- Holds the fixed end of a lifting actuator away from the side of a welded steel carrier.
- Distances count outward from the carrier plate's outer face. The plate is 8 mm mild steel.
- The actuator's eye is 20 mm wide and lies between 38 and 58 mm. Moving links and plates work in the space nearer the carrier.
- The eye is slotted, and turns and slides on a 12 mm shoulder screw with an M10 thread 16 mm long, which this part has to receive.
- The actuator pushes and pulls with up to 3,000 N, square to the screw.
- Splashed with wash water.
- 300 needed a year.

This is a short cantilever. The actuator acts at the middle of its eye, 48 mm from the carrier, so the root sees 3,000 × 48 = 144 N m.

I use round S235 bar, 25 mm in diameter, sawn to 38 mm so that its end face meets the eye. An M10 hole runs through its length. With that hole taken out, the section modulus is about 1,500 mm³ and the stress 96 MPa, less than half the yield. The end face also gives the eye a broad face to run against.

Mild steel welds to the carrier plate without special filler, and the boss is powder-coated with it. A bent bracket would take more room among the moving links. The bar only needs sawing, drilling and tapping.

CAD program (FreeCAD, mm):

```python
"""Carrier boss."""

import FreeCAD as App
import Part
from FreeCAD import Vector

CARRIER_Y = 72
CARRIER_T = 8
RAM_Y = 118
RAM_BOSS_D = 25

length = RAM_Y - CARRIER_Y - CARRIER_T
thread = 10
d = RAM_BOSS_D
depth = 18 if length > 40 else length

post = Part.makeCylinder(d / 2, length)
hole = Part.makeCylinder(thread / 2, 2 * depth, Vector(0, 0, length - depth))

result = post.cut(hole)
Part.show(result)
```
